This part closes the rear of a servo motor, carries the rear bearing and houses the encoder. We need 3,000 a year. Distances are forward from the housing's rear face.

- Housing: bore 88, 99 over flats, four M4 at ±26.5 across, ±43.4 up.
- Bearing 40 x 12, from 42 to 54, floating endwise; a wave washer 2 high behind it presses with 120 N. Radial load 170 N.
- Rotor: 52 across, ends at 77. The winding's resin, bore 54, ends at 69. Loose leads lie behind it and mustn't touch the rotor.
- Encoder bracket: two faces at 18, each with two M3 at radius 35.2, 11 degrees either side of the horizontal. The encoder is 56 across, and with its bracket reaches forward to 31.5.
- Cover: spigot 79.94 x 6, four M3 at radius 43.7, the first 22.5 degrees above the horizontal on the right, seen from behind.
- A 15 mm plug enters from above at 25, 17 to the right, seen from behind. An earth lead with a terminal 8 across ends inside on an M4.

IP65, 0 to 110 °C.

One cup does all three jobs: bearing in its floor, encoder behind it. With its pads, bosses and ribs it suits die casting in A380, and the seats are then turned. Walls and floor are about 3.5 mm. Pockets cored from the front keep the pads and the earth boss from becoming thick lumps.

The bearing seat is 40.025 to 40.041, so the ring can slide. Cooling to 0 °C closes it by less than 0.01. A greased O-ring in the seat, squeezed 12%, keeps the ring from creeping round. Six gussets brace the boss.

The boss runs on as a tube of 43 bore to 71 mm forward. It reaches 2 mm into the resin's bore and stops 6 mm short of the rotor, which walls off the leads. It also guides the bearing in.

An 18 mm window passes the plug, and an 8.5 mm hole in the floor the earth lead. An O-ring groove in the 87.94 spigot seals the housing.

The part in CadQuery (millimetres):

```python
"""Rear shield."""

import math
import cadquery as cq

LEAD_IN = 0.5  # chamfer of bores, spigots and seats
O_GROOVE_DEPTH = 1.15  # squeezes the cord by 21%
O_GROOVE_WIDTH = 2.1
SPIGOT_PLAY = 0.06  # on the diameter
TIE_ACROSS = 26.5  # the screws into the housing
TIE_UP = 43.4
TIE_PLACES = [(a * TIE_ACROSS, b * TIE_UP) for a, b in ((1, 1), (-1, 1), (-1, -1), (1, -1))]
OUTSIDE_DRAFT = 1.5
POCKET_DRAFT = 3
GUSSET_WIDTH = 2.5
REAR_BEARING = (17, 40, 12, 6.7, 8)  # 6203, floats
REAR_SEAT_D = REAR_BEARING[1] + 0.03  # F6: at its tightest still about 0.01 loose at -20 C
REAR_BEARING_AT = 196
REAR_BEARING_END = REAR_BEARING_AT + REAR_BEARING[2]
WAVE_WASHER_HIGH = 2  # 3.65 free, so it presses with 120 N
HOUSING = 99  # over the flats, and over the roots of the corner recesses
HOUSING_FLAT = 63
HOUSING_END = 250  # from the motor's flange face, as are 179, 196 and 225; less this, they count from the housing's rear face
HOUSING_EDGE = 0.8
HOUSING_ROOT = 2.5
REAR_SPIGOT_D = 88  # the housing's bore behind the stator
SIGNAL_AT = (225, 17)
REAR_FLANGE = 8
REAR_SPIGOT_LENGTH = 8
REAR_GROOVE_AT = -5.2
CUP_D = 85.4
CHAMBER_D, CHAMBER_DRAFT = 79, 1.6
MOUTH_D, MOUTH_DEPTH = 80, 6.5
REAR_SEAT = REAR_BEARING_END + WAVE_WASHER_HIGH - HOUSING_END  # the wave washer's seat
FLOOR_FRONT, FLOOR_BACK = -40, -36.5
FLOOR_HOLE = 31
REAR_BOSS_D, GUARD_BORE = 47.5, 43
GUARD_END = 179 - HOUSING_END  # the boss runs on into the bore of the winding's resin: it walls the leads off from the rotor, and guides the bearing in
SEAT_LEAD_IN, SEAT_FROM = 2.5, REAR_BEARING_AT - 0.5 - HOUSING_END
CREEP_GROOVE_AT = REAR_BEARING_AT + 5 - HOUSING_END  # its O-ring keeps the floating bearing from creeping round
CREEP_GROOVE_DEPTH = 1.3  # a light squeeze of 12%, and greased: it drags with a quarter of the wave washer's push
REAR_GUSSETS, REAR_GUSSET_RADIUS, REAR_GUSSET_TIP = 6, 29, -52
PAD_RADIUS, PAD_SPREAD, PAD_TOP = 35.2, 11, -18  # two screws, so many degrees off the middle, hold each ear of the encoder bracket
PAD_INSIDE, PAD_WIDE, PAD_THICK = 31.4, 21, 6
PAD_DRAFT = 2.5
EARTH_RADIUS, EARTH_ANGLE, EARTH_BOSS_D = 34, 148, 8.6  # as high as the pads, so that it is reached under the cover
EARTH_WAY_ANGLE, EARTH_WAY_D = 114, 8.5  # a hole in the floor that passes the earth lead with its terminal
WINDOW_D = 18  # passes the encoder lead with its plug on
REAR_SCREW_HOLE, REAR_SCREW_SINK_D, REAR_SCREW_SINK = 4.5, 7.5, 4.2
COVER_SCREW_RADIUS, COVER_SCREW_ANGLE = 43.7, 22.5
COVER_THREAD_DEPTH = 5.8


def polar(radius, angle):
    return radius * math.cos(math.radians(angle)), radius * math.sin(math.radians(angle))


def lean(height, angle):
    return height * math.tan(math.radians(angle))


def half_section(*corners):
    """A closed outline through (radius, z) corners; a third number rounds that corner."""
    section = cq.Sketch().polygon([corner[:2] for corner in (*corners, corners[0])])
    for corner in corners:
        if len(corner) == 3:
            nearest = cq.selectors.NearestToPointSelector((*corner[:2], 0))
            section = section.reset().vertices(nearest).fillet(corner[2])
    return cq.Workplane("XZ").placeSketch(section.reset())


def o_ring_groove(radius, start, depth=O_GROOVE_DEPTH):
    """The corners of an O-ring groove in a spigot, toward +z; with a negative depth, in a bore."""
    root = radius - depth
    return [(radius, start), (root, start), (root, start + O_GROOVE_WIDTH), (radius, start + O_GROOVE_WIDTH)]


def blind_hole(d, depth, thread, thread_depth):
    """A blind hole with a 140 degree point, going down from z = 0."""
    return half_section(
        (0, 0), (thread / 2, 0), (thread / 2, -thread_depth), (d / 2, -thread_depth),
        (d / 2, -depth), (0, -depth - lean(d / 2, 20)),
    ).revolve(360, (0, 0, 0), (0, 1, 0))


def housing_outline():
    """Four flats, and a recess at each corner that clears the mounting bolts."""
    return (
        cq.Sketch()
        .rect(HOUSING, HOUSING_FLAT)
        .rect(HOUSING_FLAT, HOUSING)
        .circle(HOUSING / 2 - 0.1)
        .clean()
        .reset()
        .vertices("not (>X or <X or >Y or <Y)")
        .fillet(HOUSING_ROOT)
        .reset()
        .vertices(">X or <X or >Y or <Y")
        .fillet(HOUSING_EDGE)
        .reset()
    )


def gusset(inner, outer, foot, tip):
    """A drafted three-cornered rib along +x, from the height foot to the height tip."""
    return (
        cq.Workplane("XY", origin=(0, 0, foot))
        .moveTo((inner + outer) / 2, 0)
        .rect(outer - inner, GUSSET_WIDTH + 2 * lean(abs(tip - foot), 2))
        .workplane(offset=tip - foot, origin=(0, 0, foot))
        .moveTo(inner + 0.5, 0)
        .rect(0.6, GUSSET_WIDTH)
        .loft()
    )


COVER_SCREWS = [polar(COVER_SCREW_RADIUS, COVER_SCREW_ANGLE + 90 * k) for k in range(4)]
PADS = [polar(PAD_RADIUS, middle + side * PAD_SPREAD) for middle in (0, 180) for side in (-1, 1)]
EARTH_PLACE, EARTH_WAY = polar(EARTH_RADIUS, EARTH_ANGLE), polar(EARTH_RADIUS, EARTH_WAY_ANGLE)
WINDOW_AT = (SIGNAL_AT[1], SIGNAL_AT[0] - HOUSING_END)


def rear_shield_bosses():
    """Ribs round the bearing; against the chamber's wall, two pads for the encoder bracket and the earth boss"""
    deep = 2 * (CHAMBER_D / 2 - PAD_INSIDE)
    pads = (
        cq.Sketch()
        .push([(CHAMBER_D / 2, 0), (-CHAMBER_D / 2, 0)])
        .rect(deep, PAD_WIDE)
        .reset()
        .vertices()
        .fillet(2)
        .reset()
    )
    top = cq.Workplane("XY", origin=(0, 0, PAD_TOP))
    earth_boss = (
        top.pushPoints([polar(EARTH_RADIUS + deep / 4, EARTH_ANGLE)])
        .slot2D(deep / 2 + EARTH_BOSS_D, EARTH_BOSS_D, EARTH_ANGLE)
        .extrude(FLOOR_BACK - PAD_TOP, taper=-PAD_DRAFT)
    )
    bosses = (
        cq.Workplane("XY", origin=(0, 0, PAD_TOP))
        .placeSketch(pads)
        .extrude(FLOOR_BACK - PAD_TOP, taper=-PAD_DRAFT)
        .union(earth_boss)
        .intersect(cq.Workplane("XY").circle(CHAMBER_D / 2 + 1).extrude(-FLOOR_FRONT, both=True))
    )
    rib = gusset(REAR_BOSS_D / 2 - 1, REAR_GUSSET_RADIUS, FLOOR_FRONT + 1, REAR_GUSSET_TIP)
    for k in range(REAR_GUSSETS):
        bosses = bosses.union(rib.rotate((0, 0, 0), (0, 0, 1), k * 360 / REAR_GUSSETS))
    return bosses


def rear_shield_cores():
    """Pockets from the front, which keep the walls of the pads and the earth boss even"""
    return (
        cq.Workplane("XY", origin=(0, 0, PAD_TOP - PAD_THICK))
        .pushPoints([(PADS[0][0], 0), (-PADS[0][0], 0)])
        .slot2D(2 * PADS[1][1] + 3.8, 3.8, 90)
        .pushPoints([EARTH_PLACE])
        .circle(4.4 / 2)
        .extrude(FLOOR_FRONT - PAD_TOP + PAD_THICK, taper=-PAD_DRAFT)
    )


def make_rear_shield():
    """Origin: the middle of the face that lies on the housing; z points to the rear, so the brief's distances forward are negative here. A cup: bearing in its floor, encoder inside."""
    bearing, spigot, boss, mouth = REAR_SEAT_D / 2, (REAR_SPIGOT_D - SPIGOT_PLAY) / 2, REAR_BOSS_D / 2, MOUTH_D / 2
    mouth_floor, funnel = REAR_FLANGE - MOUTH_DEPTH, SEAT_FROM - SEAT_LEAD_IN
    flange = (
        cq.Workplane("XY")
        .placeSketch(housing_outline())
        .extrude(REAR_FLANGE, taper=OUTSIDE_DRAFT)
        .cut(cq.Workplane("XY").circle(spigot - 1).extrude(REAR_FLANGE))
    )
    cup = half_section(
        (GUARD_BORE / 2, GUARD_END, 0.8), (boss, GUARD_END, 0.8), (boss + lean(FLOOR_FRONT - GUARD_END, OUTSIDE_DRAFT), FLOOR_FRONT, 1.5),
        (CUP_D / 2 - lean(-REAR_SPIGOT_LENGTH - FLOOR_FRONT, OUTSIDE_DRAFT), FLOOR_FRONT, 3), (CUP_D / 2, -REAR_SPIGOT_LENGTH),
        (spigot - LEAD_IN, -REAR_SPIGOT_LENGTH), (spigot, LEAD_IN - REAR_SPIGOT_LENGTH), *o_ring_groove(spigot, REAR_GROOVE_AT), (spigot, REAR_FLANGE),
        (mouth + LEAD_IN, REAR_FLANGE), (mouth, REAR_FLANGE - 2 * LEAD_IN), (mouth, mouth_floor), (CHAMBER_D / 2, mouth_floor),
        (CHAMBER_D / 2 - lean(mouth_floor - FLOOR_BACK, CHAMBER_DRAFT), FLOOR_BACK, 1.5), (FLOOR_HOLE / 2, FLOOR_BACK), (FLOOR_HOLE / 2, REAR_SEAT),
        (bearing, REAR_SEAT), *reversed(o_ring_groove(bearing, CREEP_GROOVE_AT, -CREEP_GROOVE_DEPTH)), (bearing, SEAT_FROM),
        (GUARD_BORE / 2 - lean(funnel - GUARD_END, POCKET_DRAFT), funnel),
    ).revolve(360, (0, 0, 0), (0, 1, 0))
    shield = flange.union(cup).union(rear_shield_bosses()).cut(rear_shield_cores())

    pad_top = cq.Workplane("XY", origin=(0, 0, PAD_TOP))
    shield = shield.copyWorkplane(pad_top).pushPoints(PADS).hole(3, PAD_THICK)  # M3
    shield = shield.copyWorkplane(pad_top).pushPoints([EARTH_PLACE]).hole(4, PAD_THICK)  # M4
    shield = shield.cut(
        cq.Workplane("XY", origin=(*EARTH_WAY, FLOOR_FRONT))
        .circle(EARTH_WAY_D / 2)
        .extrude(FLOOR_BACK - FLOOR_FRONT + 2)
    )
    cover_hole = blind_hole(2.5, COVER_THREAD_DEPTH + 1.2, 3, COVER_THREAD_DEPTH)
    for x, y in COVER_SCREWS:
        shield = shield.cut(cover_hole.translate((x, y, REAR_FLANGE)))
    shield = (
        shield.copyWorkplane(cq.Workplane("XY", origin=(0, 0, REAR_FLANGE)))
        .pushPoints(TIE_PLACES)
        .cboreHole(REAR_SCREW_HOLE, REAR_SCREW_SINK_D, REAR_SCREW_SINK, REAR_FLANGE)
    )
    window = (
        cq.Workplane("XZ", origin=(WINDOW_AT[0], 0, WINDOW_AT[1]))
        .circle(WINDOW_D / 2)
        .extrude(-HOUSING / 2)
    )
    return shield.cut(window)


result = make_rear_shield()
```
